- Holds and drains an 85 by 60 mm kitchen sponge beside a soap pump, and carries 10 N at its far end.
- Hangs on the pump's round column. Datum: top of the column's base flange. The column is 24.6 mm across there and narrows 0.5 degrees a side upward.
- Twelve round pegs stand 0.6 mm out of the column's foot: 2 mm across, on an 11.9 mm radius, 5 mm high. They should hold the tray's angle; lifted off them, it may turn.
- The pump's head, 28.5 mm across, comes down to 29 mm above the datum and rests at 42 mm.
- The spout passes 63 mm above the datum, 60 mm out; soap should fall on the sponge.
- Always wet, with detergent.
- Yearly need: 200,000. Mould slides pull only square to the opening.

One ABS injection moulding: basket, arm and sleeve. The sleeve is 28 mm long, which stays 1 mm under the pressed head. With 0.2 mm of play over that length the far end moves about 1 mm. Pockets in its foot drop over the pegs.

The arm is an upside-down U, 22 mm wide and 15 mm high, cored from below. At 10 N its root sees 1250 Nmm, about 5 MPa. Where it meets the basket a thin wall would flex, so the wall there is double, with five ribs; two of them line up with the arm's sides.

The basket is 108 by 76 by 25 mm outside and leaves about 95 by 66 mm at the floor. Water leaves through rows of 3 mm slots, and the last row runs up the far wall. Each long side has an 83 mm window in a flat sunk panel, formed by a straight slide.

Above the arm the upper mould half shapes the outside of the basket's wall. The 1 degree lean of the basket's other walls would be the wrong way for it there, and would catch by about 0.1 mm. So a strip 28 mm wide, which takes in the rounds beside the arm, leans 0.5 degrees the other way. That makes it 0.2 mm thicker at the arm.

The part in FreeCAD (millimetres):

```python
"""Tray."""

import FreeCAD as App
import Part
from FreeCAD import Vector
from math import radians, tan

DRAFT = 0.5
PLAY = 0.2  # running and slip fits, on the diameter
EDGE = 0.4  # spare depth over the pegs, and other small offsets
ROUND = 0.8  # corners of the mouldings
COLUMN_D = 24.6
SPLINES, SPLINE_D, SPLINE_H, SPLINE_OUT = 12, 2, 5, 0.6  # they set the tray's angle
SLEEVE_D, SLEEVE_H = 29.5, 28
ARM_W, ARM_H, ARM_WALL = 22, 15, 2.2
ARM_R = 1.5  # where the arm meets the basket
TRAY_L, TRAY_W, TRAY_H, TRAY_R = 108, 76, 25, 16
TRAY_X, TRAY_Z = 85.5, 10.5  # middle of its underside, from the foot of the sleeve
ROOT_X, ROOT_H, ROOT_RIBS, ROOT_RIB = 40.5, 20, 5, 1.5  # the double wall behind the arm
TRAY_WALL, TRAY_FLOOR, TRAY_DRAFT, ROOM_DRAFT = 2, 2.2, 1, 3
WINDOW_L, SILL_H, WINDOW_TOP, PANEL_L, PANEL_INSET = 83, 4.5, 14, 97, 2.2
SLOTS, SLOT_W, SLOT_PITCH = 8, 3, 6.2
BAYS, BAY_L, BAY_PITCH = 3, 24, 28  # cross bars in the floor

X, Y, Z = Vector(1, 0, 0), Vector(0, 1, 0), Vector(0, 0, 1)


def lean(length, angle=DRAFT):
    """How far a drafted wall moves over this length."""
    return length * tan(radians(angle))


def prism(points, along):
    """A polygon drawn out into a solid."""
    return Part.Face(Part.makePolygon(points + points[:1])).extrude(along)


def drafted(length, width, radius, height, angle=DRAFT):
    """A block with round corners that stands on the XY plane and narrows upwards."""
    x, y, d = length / 2, width / 2, lean(height, angle)
    cx, cy = x - radius, y - radius
    along = prism(
        [Vector(-cx, -y, 0), Vector(-cx, y, 0), Vector(-cx, y - d, height), Vector(-cx, d - y, height)],
        Vector(2 * cx, 0, 0),
    )
    across = prism(
        [Vector(-x, -cy, 0), Vector(x, -cy, 0), Vector(x - d, -cy, height), Vector(d - x, -cy, height)],
        Vector(0, 2 * cy, 0),
    )
    quarter = Part.makeCone(radius, radius - d, height, Vector(), Z, 90)
    corners = [
        quarter.rotated(Vector(), Z, 90 * i).translated(Vector(px, py, 0))
        for i, (px, py) in enumerate([(cx, cy), (-cx, cy), (-cx, -cy), (cx, -cy)])
    ]
    return along.multiFuse([across] + corners).removeSplitter()


SPLINE_AT = COLUMN_D / 2 + SPLINE_OUT - SPLINE_D / 2


def tray_room():
    """The inside of the basket; it steps in behind the two window panels and behind the arm."""
    room = drafted(
        TRAY_L - 2 * TRAY_WALL, TRAY_W - 2 * TRAY_WALL, TRAY_R - TRAY_WALL, TRAY_H - TRAY_FLOOR, ROOM_DRAFT
    )
    room = room.rotated(Vector(), X, 180).translated(Vector(TRAY_X, 0, TRAY_Z + TRAY_H))
    floor, top = TRAY_Z + TRAY_FLOOR, TRAY_Z + ROOT_H
    room = room.makeFillet(ROUND, [e for e in room.Edges if e.BoundBox.ZMax < floor + EDGE])

    side, ledge = TRAY_W / 2 - PANEL_INSET - TRAY_WALL, TRAY_Z + WINDOW_TOP + TRAY_WALL - EDGE
    step = prism(
        [
            Vector(0, side - lean(ledge - TRAY_Z, ROOM_DRAFT), TRAY_Z),
            Vector(0, TRAY_W, TRAY_Z),
            Vector(0, TRAY_W, ledge),
            Vector(0, side, ledge),
        ],
        Vector(TRAY_X + TRAY_L, 0, 0),
    )
    root = prism(
        [
            Vector(0, -TRAY_W, TRAY_Z),
            Vector(ROOT_X + TRAY_FLOOR + ROUND, -TRAY_W, TRAY_Z),
            Vector(ROOT_X, -TRAY_W, floor + ROUND),
            Vector(ROOT_X - lean(ROOT_H), -TRAY_W, top),
            Vector(0, -TRAY_W, top),
        ],
        Vector(0, 2 * TRAY_W, 0),
    )
    root = root.makeFillet(
        ROUND, [e for e in root.Edges if e.BoundBox.ZMin > top - EDGE and e.BoundBox.YLength > TRAY_W]
    )
    return room.cut(step).cut(step.mirror(Vector(), Y)).cut(root)


def tray_slots():
    """Drain slots along the floor, the last of which run up through the far wall; and the cells of the double wall."""
    x, r, d = (BAY_L - SLOT_W) / 2, SLOT_W / 2, lean(WINDOW_TOP)
    middle = prism(
        [Vector(-x, -r, 0), Vector(-x, r, 0), Vector(-x, r - d, WINDOW_TOP), Vector(-x, d - r, WINDOW_TOP)],
        Vector(2 * x, 0, 0),
    )
    end = Part.makeCone(r, r - d, WINDOW_TOP, Vector(), Z, 180)
    end = end.rotated(Vector(), Z, -90).translated(Vector(x, 0, 0))
    slot = middle.multiFuse([end, end.rotated(Vector(), Z, 180)]).removeSplitter()
    slots_x = [TRAY_X + (i - (BAYS - 1) / 2) * BAY_PITCH for i in range(BAYS)] + [TRAY_X + TRAY_L / 2]
    slots = [
        slot.translated(Vector(slot_x, (j - (SLOTS - 1) / 2) * SLOT_PITCH, TRAY_Z))
        for slot_x in slots_x
        for j in range(SLOTS)
    ]

    inset = TRAY_WALL + lean(TRAY_H, TRAY_DRAFT)
    height = ROOT_H - TRAY_WALL
    edge, top, d = ROOT_X - TRAY_WALL, TRAY_Z + height, lean(height)
    cells = drafted(TRAY_L - 2 * inset, TRAY_W - 2 * inset, TRAY_R - inset, height)
    cells = cells.translated(Vector(TRAY_X, 0, TRAY_Z))
    cells = cells.common(
        prism(
            [
                Vector(0, -TRAY_W, TRAY_Z),
                Vector(edge, -TRAY_W, TRAY_Z),
                Vector(edge - d, -TRAY_W, top),
                Vector(0, -TRAY_W, top),
            ],
            Vector(0, 2 * TRAY_W, 0),
        )
    )
    rib = prism(
        [
            Vector(0, -ROOT_RIB / 2, TRAY_Z),
            Vector(0, ROOT_RIB / 2, TRAY_Z),
            Vector(0, ROOT_RIB / 2 + d, top),
            Vector(0, -ROOT_RIB / 2 - d, top),
        ],
        Vector(ROOT_X, 0, 0),
    )
    for i in range(ROOT_RIBS):
        cells = cells.cut(rib.translated(Vector(0, (i - (ROOT_RIBS - 1) / 2) * (ARM_W - ARM_WALL) / 2, 0)))
    return Part.makeCompound(slots + cells.Solids)


def tray_window():
    """A sunk flat panel in one long side, with its window."""
    panel_y = TRAY_W / 2 - PANEL_INSET
    panel = Part.makeBox(PANEL_L, PANEL_INSET, WINDOW_TOP, Vector(TRAY_X - PANEL_L / 2, panel_y, TRAY_Z))
    window = Part.makeBox(
        WINDOW_L,
        2 * TRAY_WALL,
        WINDOW_TOP - SILL_H,
        Vector(TRAY_X - WINDOW_L / 2, panel_y - 2 * TRAY_WALL, TRAY_Z + SILL_H),
    )
    return panel.fuse(window)


wall_x = TRAY_X - TRAY_L / 2

# Basket
tray = drafted(TRAY_L, TRAY_W, TRAY_R, TRAY_H, TRAY_DRAFT)
tray = tray.rotated(Vector(), X, 180).translated(Vector(TRAY_X, 0, TRAY_Z + TRAY_H))
tray = tray.makeFillet(ROUND, [e for e in tray.Edges if e.BoundBox.ZLength < EDGE])

# The window panels run on flat past the start of the corners
panel_w = TRAY_W - 2 * PANEL_INSET
tray = tray.fuse(
    Part.makeBox(PANEL_L, panel_w, WINDOW_TOP, Vector(TRAY_X - PANEL_L / 2, -panel_w / 2, TRAY_Z))
)

# Arm, cored from below
side, foot, under = ARM_W / 2, SLEEVE_H - ARM_H, SLEEVE_H - ARM_WALL
half = [
    (side - ARM_WALL - lean(ARM_H, 2), under),
    (side - ARM_WALL, foot),
    (side - lean(ARM_H), foot),
    (side, SLEEVE_H),
]
points = half + [(-x, y) for x, y in reversed(half)]
arm = prism([Vector(wall_x + TRAY_WALL / 2, x, y) for x, y in points], Vector(-wall_x, 0, 0))
arm = arm.makeFillet(
    ROUND, [e for e in arm.Edges if e.BoundBox.ZMin > foot + EDGE and e.BoundBox.XLength > ARM_R]
)
tray = tray.fuse(arm).removeSplitter()
joint = App.BoundBox(wall_x, -side, foot + EDGE, wall_x + TRAY_WALL / 2, side, SLEEVE_H + EDGE)
tray = tray.makeFillet(ARM_R, [e for e in tray.Edges if joint.isInside(e.CenterOfMass)])

# Above the arm the upper mould half shapes the wall, so a strip there leans the other way
base, rim, inside = SLEEVE_H - ARM_WALL / 2, TRAY_Z + TRAY_H - ROUND, wall_x + TRAY_WALL / 2
strip_y = ARM_W / 2 + 2 * ARM_R
strip = prism(
    [
        Vector(inside, -strip_y, base),
        Vector(wall_x - lean(rim - base), -strip_y, base),
        Vector(wall_x, -strip_y, rim),
        Vector(inside, -strip_y, rim),
    ],
    Vector(0, 2 * strip_y, 0),
)
tray = tray.fuse(strip).removeSplitter()

# Sleeve: it slips over the column and drops onto the splines
sleeve = Part.makeCone(SLEEVE_D / 2 - lean(SLEEVE_H), SLEEVE_D / 2, SLEEVE_H)
bore_r = (COLUMN_D + PLAY) / 2
bore = Part.makeCone(bore_r, bore_r - lean(SLEEVE_H), SLEEVE_H)
spline_r, spline_h = (SPLINE_D + PLAY) / 2, SPLINE_H + EDGE
spline = Part.makeCone(
    spline_r, spline_r - lean(spline_h, 2 * DRAFT), spline_h, Vector(-SPLINE_AT, 0, 0)
)
splines = Part.makeCompound([spline.rotated(Vector(), Z, i * 360 / SPLINES) for i in range(SPLINES)])
tray = tray.fuse(sleeve).removeSplitter().cut(bore).cut(splines)

window = tray_window()
result = tray.cut(tray_room()).cut(tray_slots()).cut(window).cut(window.mirror(Vector(), Y))
result = result.removeSplitter()
Part.show(result)
```
